A sewer crawler's sealed hull has a raised hump on top with a hatch in it, through which a harness is plugged at assembly. This part closes the hatch.

Datum: the hump's middle line and its front edge.
- The hump's flat top is 66 mm wide and 146 mm long.
- The hatch reaches 23 mm to each side, from 54 to 136 mm behind the front edge.
- A 2 mm O-ring lies round it in a groove 1.5 mm deep, its middle line 2.3 mm outside the hatch.
- M3 threads, 6 mm deep, stand 29.5 mm to each side at 4, 50, 96 and 142 mm.
- A carrying bail swings past 37 mm to each side; nothing may catch it.
- Pressure: 0.5 bar from inside or outside.
- Sewage, grit and knocks.
- 1,200 a year.

The lid needs a flat underside for the O-ring and enough stiffness between screws 46 mm apart along it and 59 mm across it. The gas lifts it with only about 220 N (51 x 87 mm at 0.05 MPa), or 27 N a screw, so pressure doesn't set the thickness.

It is a 10 mm plate of 6061, milled and anodised against sewage, and covers the whole hump. The screw heads stand on 5 mm of metal, 2 mm below the top, out of most stones' way.

With the threads 3.5 mm from the edge, a closed 6.4 mm counterbore would leave a wall of 0.3 mm. The seats are therefore open to the edge, and grit washes out of them. The four end seats, with their screws 4 mm from the lid's ends, would still leave a wall of 0.8 mm there, which a knock would bend, so these four are open through the ends too. M3 x 10 screws then reach 5 mm into their threads. The long top edges are bevelled 2.5 mm and the end edges 1.5 mm, so that bail and rope slide over them. A 3.5 mm bevel would begin right over the screws' axes, and the heads' outer edges would stand 0.3 mm proud of it, where rope and stones rub on them; they lie 0.4 mm below the 2.5 mm one. A rope drawn down over a corner, or across the lid's side right at a seat, can still rub on the head there: an 8 mm rope sinks 1.6 mm into a 6.4 mm seat.

The part in build123d (millimetres):

```python
"""Hump lid. The hump's front edge is at y = -6, its middle line at x = 0 and its flat top at z = 184; +y points to the rear."""

import math
from build123d import *

ADD, CUT = Mode.ADD, Mode.SUBTRACT
UP = (0, 0, 1)
LEFT = (1, 0, 0)
AFT = (0, 1, 0)
SIDES = (-1, 1)  # right, left
CLEAR = {2: 2.4, 2.5: 2.9, 3: 3.4, 4: 4.5, 5: 5.5, 6: 6.6}  # ISO 273 medium
HUMP_TOP = 184
LID_TOP = 194
HUMP_X, HUMP_FRONT, HUMP_REAR, LID_BEVEL = 33, -6, 140, 2.5  # the bevel passes above the screws' heads


def at(x, y, z, way=UP, turn=0):
    """A place whose z axis points along way."""
    across = (0, 1, 0) if abs(way[0]) > 0.9 else (1, 0, 0)
    return Location(Plane((x, y, z), x_dir=across, z_dir=way)) * Rot(0, 0, turn)


def lifted(places, dz):
    return [p * Pos(0, 0, dz) for p in places]


def upward(face):
    return face if face.normal_at().Z > 0 else -face


def outline(corners):
    """A face through corners (u, v) or (u, v, fillet radius)."""
    runs = []
    for k, corner in enumerate(corners):
        p = Vector(*corner[:2])
        if len(corner) < 3 or not corner[2]:
            runs.append((p,))
            continue
        a, b = ((Vector(*corners[j % len(corners)][:2]) - p).normalized() for j in (k - 1, k + 1))
        half = math.radians(a.get_angle(b)) / 2
        leg = corner[2] / math.tan(half)
        runs.append((p + a * leg, p + (a + b).normalized() * corner[2] * (1 / math.sin(half) - 1), p + b * leg))
    edges = []
    for run, following in zip(runs, runs[1:] + runs[:1]):
        if len(run) == 3:
            edges.append(Edge.make_three_point_arc(*run))
        if (following[0] - run[-1]).length > 1e-5:
            edges.append(Edge.make_line(run[-1], following[0]))
    return upward(Face(Wire(edges)))


def rect(u0, u1, v0, v1, r=0):
    return outline([(u0, v0, r), (u1, v0, r), (u1, v1, r), (u0, v1, r)])


def slot(u0, v0, u1, v1, r):
    a, b = Vector(u0, v0), Vector(u1, v1)
    t = (b - a).normalized() * r
    n = Vector(-t.Y, t.X)
    return Face(Wire([Edge.make_line(a - n, b - n), Edge.make_three_point_arc(b - n, b + t, b + n), Edge.make_line(b + n, a + n), Edge.make_three_point_arc(a + n, a - t, a - n)]))


def prism(sketch, axis, start, end, mode=ADD):
    """Extrudes a sketch along x (drawn in y, z), y (drawn in x, z) or z (drawn in x, y)."""
    plane, way = {"x": (Plane.YZ.offset(start), LEFT), "y": (Plane.XZ.offset(-start), AFT), "z": (Plane.XY.offset(start), UP)}[axis]
    faces = [f.moved(plane.location) for s in (sketch if isinstance(sketch, list) else [sketch]) for f in s.faces()]
    extrude(faces, amount=abs(end - start), dir=Vector(way) * math.copysign(1, end - start), mode=mode)


def turned(profile, places=(Location(),), mode=ADD):
    """Revolves corners (radius, z) about the z axis of each place."""
    solid = Solid.revolve(outline(profile).moved(Plane.XZ.location), 360, Axis.Z)
    add([solid.moved(p) for p in places], mode=mode)


def holes(places, d, depth, bore=0, bore_depth=0, sink=0):
    """Holes down from places, with a counterbore or a 90 degree countersink."""
    mouth = [(bore / 2, 0), (bore / 2, -bore_depth), (d / 2, -bore_depth)] if bore else [(sink / 2, 0), (d / 2, (d - sink) / 2)] if sink else [(d / 2, 0)]
    turned([(0, 0), *mouth, (d / 2, -depth), (0, -depth)], places, CUT)


LID_BOLTS = [at(s * (HUMP_X - 3.5), y, HUMP_TOP) for s in SIDES for y in (HUMP_FRONT + 4, 44, 90, HUMP_REAR - 4)]


def notches(places, out_x):
    """Open seats for screw heads along an edge."""
    seats = []
    for p in places:
        x, y, _ = p.position
        dx, dy = (math.copysign(8, x), 0) if abs(x) > out_x else (0, math.copysign(8, y))
        seats.append(slot(x, y, x + dx, y + dy, 3.2))
    return seats


def corner_seats(places):
    """Seats for the end screws' heads, open to the side and through the lid's end."""
    seats = []
    for p in places:
        x, y, _ = p.position
        dx, dy = math.copysign(1, x), math.copysign(1, y)
        seats.append(rect(x - 3.2 * dx, x + 8 * dx, y - 3.2 * dy, y + 8 * dy, 3.2))
    return seats


with BuildPart() as lid:
    prism(rect(-HUMP_X, HUMP_X, HUMP_FRONT, HUMP_REAR, 2), "z", HUMP_TOP, LID_TOP)
    chamfer(lid.edges().group_by(Axis.Z)[-1], 1.5)
    prism([outline([(s * (HUMP_X - LID_BEVEL), LID_TOP), (s * HUMP_X, LID_TOP), (s * HUMP_X, LID_TOP - LID_BEVEL)]) for s in SIDES], "y", HUMP_FRONT, HUMP_REAR, CUT)
    prism(notches(LID_BOLTS[1:3] + LID_BOLTS[5:7], 0), "z", HUMP_TOP + 5, LID_TOP, CUT)
    prism(corner_seats(LID_BOLTS[::4] + LID_BOLTS[3::4]), "z", HUMP_TOP + 5, LID_TOP, CUT)
    holes(lifted(LID_BOLTS, 5), CLEAR[3], 5)

result = lid.part
```
